This part leads 100 A from the lower contact of an outdoor fuse cutout to the clamp for the line conductor. Measured from the M8 hinge bolt's axis and the underside of the hinge's roof, it lies against the roof between walls that narrow to 32 mm behind the bolt, with the contact's plate pressed against it from below; the clamp's flat face stands upright 25.5 mm behind, its M8 carriage bolt is 38.5 mm below, and its lips are 30.6 mm apart. The insulator's end, 71 mm across, is level with the roof's underside and centred 53 mm behind, the conductor pulls down with 150 N at 38 mm behind the bolt, and the yearly need is 30,000.

Current and conductor pull both pass through this strip, and the pull decides its thickness. Copper is needed for the current; tin keeps the joint faces sound outdoors. At 30,000 a year a progressive die pays, so it is one strip of constant thickness with 4 mm inside bend radii.

The strip is 30 mm wide. That fits between the hinge's walls and between the clamp's lips, so neither strap nor clamp can swing round on its single bolt. It runs back from the hinge bolt, just under the insulator's end, and turns down to give the clamp an upright face.

Taken across the 9 mm bolt hole, a 4 mm strip sees 150 x 38 / 56 mm³ = 102 MPa. At 3 mm it would be 181 MPa, too near the yield of half-hard copper. The current density is only 100 / 120 mm² = 0.8 A/mm².

The clamp's hole is 9 mm square and holds the carriage bolt's neck while the nut is tightened. The strip ends in a short foot with a second square hole.

The part in CadQuery (millimetres):

```python
"""Lower strap.

The origin is on the hinge bolt's axis, at the middle of the strip's thickness:
2 mm below the underside of the hinge's roof. Behind the bolt is -X.
"""

import cadquery as cq

BOLT_HOLE = 9
SQUARE_HOLE = 9
STRAP_W, STRIP_CORNER = 30, 3
LOWER_STRAP, LOWER_STRAP_T, LOWER_CLAMP_Z, FOOT_HOLE_X = [(13, 0), (-23.5, 0), (-23.5, -53), (3, -53)], 4, -36.5, -7.5


def strip_side(path, thickness):
    """The side view of a strip that is bent along a path."""
    (top_end, top), (back, _), (_, bottom), (bottom_end, _) = path
    t = thickness / 2
    return cq.Workplane("XZ").polyline([
        (top_end, top + t),
        (back - t, top + t),
        (back - t, bottom - t),
        (bottom_end, bottom - t),
        (bottom_end, bottom + t),
        (back + t, bottom + t),
        (back + t, top - t),
        (top_end, top - t),
    ]).close()


def strip(path, width, thickness, bend):
    """A bent strip with round corners."""
    return (
        strip_side(path, thickness)
        .extrude(width / 2, both=True)
        # inside, then outside of the bends
        .edges("|Y and <<X[-2]").fillet(bend)
        .edges("|Y and <X").fillet(bend + thickness)
        # corners of the two free ends
        .edges("|Z and (>X or >>X[-2])").fillet(STRIP_CORNER)
    )


bolt_hole = cq.Workplane("XY").circle(BOLT_HOLE / 2).extrude(LOWER_STRAP_T, both=True)
foot_hole = (
    cq.Workplane("XY", origin=(FOOT_HOLE_X, 0, LOWER_STRAP[2][1]))
    .box(SQUARE_HOLE, SQUARE_HOLE, LOWER_STRAP_T)
)
clamp_hole = (
    cq.Workplane("XY", origin=(LOWER_STRAP[1][0], 0, LOWER_CLAMP_Z))
    .box(LOWER_STRAP_T, SQUARE_HOLE, SQUARE_HOLE)
)

result = (
    strip(LOWER_STRAP, STRAP_W, LOWER_STRAP_T, LOWER_STRAP_T)
    .cut(bolt_hole)
    .cut(foot_hole)
    .cut(clamp_hole)
)
```
